- Skeleton of a prosthetic thumb's long segment, with the thumb's drive inside. Datum: the end joint's axis; y to the pad side, z to the tip.
- End joint: a 4 mm axle, held in this part, through a tip 12.2 mm wide.
- Base joint: a 3 mm pin, held in this part, at y 10.6, z -70, through a bracket 12.2 mm wide.
- Motor: 12 mm across, but 10 mm over the first 2 mm from its face, 45 mm long, 4.5 mm pilot, two M1.6 screws 8 mm apart. It is geared to a screw 11 mm beside it.
- The screw pushes an 8 mm plunger toward the tip's heel at y -13.5. With the thumb open, a collar on the plunger stops at z -17.
- A strut runs along the pad side between the two joints, at about y 5.5.
- Moulded covers enclose it, 17 mm wide inside just behind the end joint. On each side they have 2 mm pegs at y -4, z -17 and -30, and an M2 screw at y -10.4, z -43.5.
- At the end joint the tip's moulded cheeks pass outside this part, 15.8 mm apart.
- The screw turns in a 5 mm bush, held in this part. Two more M1.6 screws, 8.6 mm apart at y -7.5, hold a guard over the gears.
- The strut's 3 mm pin goes into the bracket through this part, at y 5.7, z -67.2. The motor's lead is tied on at y 2.5, z -61.
- With 40 N on the pad, the plunger pushes back with 390 N and the end axle is pulled toward the tip with about 1,190 N.
- 400 a year.

Motor, guide and both joints must stay in line, so I cut them all from one block of 7075: side outline and channel first, then the bores from both ends. The channel is 12.4 mm wide for the motor, and cheeks of 1.5 mm make 15.4 mm overall, which fits the covers and leaves 0.2 mm a side to the tip's moulded cheeks.

Along the back runs the plunger's guide, an 8 mm bore closed all round. Its mouth at z -17 is the stop for the collar, so the drive can find its zero there. A 2 mm floor carries the motor, and a keyhole in it centres the motor's pilot and sets the gears' mesh.

The cheeks fork round tip and bracket and hold both pins by a press fit. Behind the end joint they are 10 mm deep: 1,190 N over 30 mm² is 40 MPa. The pull is off centre, so bending raises that, to an estimated 100 MPa still to be tested. The pad side stays open for the strut. The finish is black anodising.

The model, in OpenSCAD:

```openscad
// Thumb frame.

$fn = 96;

eps = 0.01;
LEAD_IN = 0.3;                         // chamfer at the mouths of the guide and of the seats for bush and pins
PRESS = 0.02;
SCREW_Y = -12.5;
MOTOR_Y = -1.5;
FOOT_TOP = -66.5;
FOOT_UNDER = -68.5;
DRIVE_R = 5;
MOTOR_BAY = -7.6;
BAY_R = 1.55;                          // rounds the motor bay's lower corners
PLUNGER_D = 8;
THUMB_BUSH_SEAT = 5;
PILOT_D = 4.5;
SHAFT_D = 3;
MOTOR_SCREWS = [[-4, MOTOR_Y], [4, MOTOR_Y]];
CAP_SCREWS = [[-4.3, -6.5], [4.3, -6.5]];
THUMB_PIVOT = [10.6, -70];
THUMB_ANCHOR = [5.7, -67.2];
THUMB_DRIVE = [-1, 11];
GUIDE_END = -17;
THUMB_GAP = 12.4;
THUMB_FRAME_W = 15.4;
BARREL_R = 5.6;
THUMB_AXLE_D = 4;
THUMB_PIN_D = 3;
TIE_EYE = [2.5, -61];
CHEEK_EDGE = 3;                        // the frame's cheeks reach this far toward the pad behind the end joint
SHELL_PEGS = [[-4, -17], [-4, -30]];
SHELL_SCREW = [-10.4, -43.5];

function unit(v) = v / norm(v);

// The arc that rounds a corner; back and on point to its neighbours.
function corner_arc(here, back, on, r) =
    let (half = acos(back * on) / 2,
         centre = here + unit(back + on) * r / sin(half),
         start = here + back * r / tan(half) - centre,
         from = atan2(start[1], start[0]),
         sweep = sign(cross(on, back)) * (180 - 2 * half),
         steps = ceil(abs(sweep) / 360 * $fn))
    [for (i = [0 : steps]) centre + r * [cos(from + sweep * i / steps), sin(from + sweep * i / steps)]];

function rounded(corners) =
    let (n = len(corners), spots = [for (c = corners) [c[0], c[1]]])
    [for (k = [0 : n - 1])
        each len(corners[k]) < 3
            ? [spots[k]]
            : corner_arc(spots[k], unit(spots[(k + n - 1) % n] - spots[k]),
                         unit(spots[(k + 1) % n] - spots[k]), corners[k][2])];

// A flat face through corners [u, v] or [u, v, radius].
module outline(corners) {
    polygon(rounded(corners));
}

// A profile in (y, z), equally wide to both sides of x = 0.
module side_prism(width = 60) {
    rotate([90, 0, 90])
        linear_extrude(width, center = true)
            children();
}

// A profile in (x, z) between two values of y.
module front_prism(front = -60, back = 60) {
    translate([0, back, 0])
        rotate([90, 0, 0])
            linear_extrude(back - front)
                children();
}

// A round along x through (y, z).
module cross_rod(at, d, length = 60) {
    translate([0, at[0], at[1]])
        rotate([0, 90, 0])
            cylinder(d = d, h = length, center = true);
}

module rod(d, z0, z1, at = [0, 0]) {
    translate([at[0], at[1], z0])
        cylinder(d = d, h = z1 - z0);
}

// The lead-in of a hole in the face z = 0, open above.
module mouth(d) {
    translate([0, 0, -LEAD_IN - 0.1])
        cylinder(r1 = d / 2 - 0.1, r2 = d / 2 + LEAD_IN + eps, h = LEAD_IN + 0.1 + eps);
}

// A place on a cross axis through (y, z), with its z pointing outward.
module on_side(side, at, width) {
    translate([side * width / 2, at[0], at[1]])
        rotate([0, side * 90, 0])
            children();
}

// In a drive's foot: the screw holes, and a keyhole whose slot passes the motor's shaft
// and whose eye centres its pilot, which sets the gears' mesh.
module motor_seat() {
    under = FOOT_UNDER - eps;
    top = FOOT_TOP + eps;
    flat = THUMB_GAP / 2 - BAY_R + eps;
    rod(PILOT_D, under, top, [0, MOTOR_Y]);
    translate([-SHAFT_D / 2 - 0.1, MOTOR_Y, under])
        cube([SHAFT_D + 0.2, 20 - MOTOR_Y, top - under]);
    // the motor's screw holes stop under the bay's rounded corners and open into its flat floor
    for (at = MOTOR_SCREWS) {
        rod(1.8, under, FOOT_TOP, at);
        intersection() {
            rod(1.8, under, top, at);
            translate([-flat, MOTOR_Y - 2, under - 1])
                cube([2 * flat, 4, top - under + 2]);
        }
    }
    for (at = CAP_SCREWS) rod(1.6, under, FOOT_TOP + 1, at);
}

// The plunger's guide and the seat of its bush.
module plunger_bore() {
    rod(PLUNGER_D, FOOT_TOP, 0);
    rod(THUMB_BUSH_SEAT, FOOT_UNDER - eps, FOOT_TOP + eps);
    translate([0, 0, GUIDE_END - THUMB_DRIVE[1]]) mouth(PLUNGER_D);
    translate([0, 0, FOOT_UNDER]) rotate([180, 0, 0]) mouth(THUMB_BUSH_SEAT);
}

// A channel round the motor, forked at both ends, with the plunger's guide along its back
// as a closed tube on a solid floor. Its cheeks widen toward the strut, whose thrust they take.
module thumb_frame() {
    dy = THUMB_DRIVE[0];
    dz = THUMB_DRIVE[1];
    guide = SCREW_Y + dy;
    half = THUMB_GAP / 2;

    difference() {
        union() {
            translate([0, guide, FOOT_UNDER + dz])
                linear_extrude(GUIDE_END - FOOT_UNDER - dz) {
                    circle(DRIVE_R);
                    translate([-DRIVE_R, 0]) square([2 * DRIVE_R, DRIVE_R]);
                }
            side_prism(THUMB_FRAME_W) {
                outline([[guide, -64, 1], [-1.5, -64, 4], [7.6, -72.7], [14, -67.8], [4, -53, 10],
                         [CHEEK_EDGE, -47, 20], [CHEEK_EDGE, -5.3, 6], [4.4, -3.4],
                         [1, 0], [-5.5, 0], [-7, -10, 4], [guide, -30, 6]]);
                circle(BARREL_R);
                translate(THUMB_PIVOT) circle(4.1);
            }
        }

        side_prism(THUMB_GAP)
            outline([[-30, FOOT_UNDER + dz], [1, FOOT_UNDER + dz], [1, -40], [20, -40], [20, -80], [-30, -80]]);
        front_prism(MOTOR_BAY + dy)
            outline([[-half, FOOT_TOP + dz, BAY_R], [half, FOOT_TOP + dz, BAY_R], [half, 10], [-half, 10]]);
        front_prism()
            outline([[-half, GUIDE_END], [half, GUIDE_END], [half, 10], [-half, 10]]);

        translate([0, dy, dz]) {
            motor_seat();
            translate([0, SCREW_Y, 0]) plunger_bore();
        }

        for (pin = [[[0, 0], THUMB_AXLE_D - PRESS], [THUMB_PIVOT, THUMB_PIN_D - PRESS]]) {
            cross_rod(pin[0], pin[1]);
            on_side(-1, pin[0], THUMB_FRAME_W) mouth(pin[1]);
        }
        for (at = concat(SHELL_PEGS, [TIE_EYE])) cross_rod(at, 2.1);
        for (side = [-1, 1])
            on_side(side, SHELL_SCREW, THUMB_FRAME_W) rod(2, -3.6, eps);
        cross_rod(THUMB_ANCHOR, THUMB_PIN_D + 0.2);      // the way in for the strut's pin
    }
}

thumb_frame();
```
